Your part sets the hot outflow of a vortex tube. A fitter adjusts it from above with a screwdriver and locks it with a nut; after that it may stay untouched for years.

Datum: the upper edge of the valve seat, a 7 mm hole; up is positive.
- Above the seat: an 11 mm bore with six 3.5 mm outlet holes, centred at 2.5.
- Housing thread: M12 x 1, from 4.5 to the top face at 16.
- Lock nut: 6 mm thick, on that face.
- Cover's inside: at 29.4.

It must shut fully, give about 15 mm² at the works setting, and open at least 3 mm. If the cold outlet blocks, 10.3 bar acts on it, about 100 N. Air up to 130 °C, sometimes damp. 1,500 a year.

A 60 degree cone gives a fine setting with a plain turned shape. At 1.5 mm lift the gap is 1.5 x sin 30° = 0.75 mm, and π x 6.35 x 0.75 = 15 mm². With 1 mm pitch that is one and a half turns from shut.

The cone runs from 4.5 to 9 mm, so the seat's edge meets it well away from both ends. A 9 mm neck follows, up to 7 mm above the seating circle. The thread therefore stays above the outlet holes even when shut.

The needle ends 25 mm above that circle. Shut, it stands 3 mm out of the lock nut, so the 2 x 2 mm slot can always be reached. At 3 mm open it still has 1.4 mm under the cover.

Stainless 303 resists damp and turns freely. Cone and thread are cut in one chucking, so that the cone meets the seat squarely.

CAD program (FreeCAD, mm):

```python
"""Valve needle."""

from math import radians, tan

import FreeCAD as App
import Part
from FreeCAD import Vector

FINE = 1  # pitch of the fine metric threads
VALVE_SEAT_D = 7
NEEDLE_D, NEEDLE_TOP, NEEDLE_NECK, NEEDLE_NECK_TOP = 12, 25, 9, 7
NEEDLE_ANGLE = 30
NEEDLE_TIP_D = 4.5
SLOT_W = 2
SLOT_DEPTH = 2
NEEDLE_TIP, NEEDLE_CONE_TOP = ((d - VALVE_SEAT_D) / 2 / tan(radians(NEEDLE_ANGLE)) for d in (NEEDLE_TIP_D, NEEDLE_NECK))

# Half section as (radius, height), with both chamfers of the head
section = [
    (0, NEEDLE_TIP),
    (NEEDLE_TIP_D / 2, NEEDLE_TIP),
    (NEEDLE_NECK / 2, NEEDLE_CONE_TOP),
    (NEEDLE_NECK / 2, NEEDLE_NECK_TOP),
    (NEEDLE_D / 2 - FINE, NEEDLE_NECK_TOP),
    (NEEDLE_D / 2, NEEDLE_NECK_TOP + FINE),
    (NEEDLE_D / 2, NEEDLE_TOP - FINE),
    (NEEDLE_D / 2 - FINE, NEEDLE_TOP),
    (0, NEEDLE_TOP),
]
points = [Vector(r, 0, z) for r, z in section]
profile = Part.Face(Part.makePolygon(points + points[:1]))
needle = profile.revolve(Vector(0, 0, 0), Vector(0, 0, 1), 360)

# Screwdriver slot, open at both ends and at the top
slot = Part.makeBox(2 * NEEDLE_D, SLOT_W, 2 * SLOT_DEPTH,
                    Vector(-NEEDLE_D, -SLOT_W / 2, NEEDLE_TOP - SLOT_DEPTH))

result = needle.cut(slot)
Part.show(result)
```
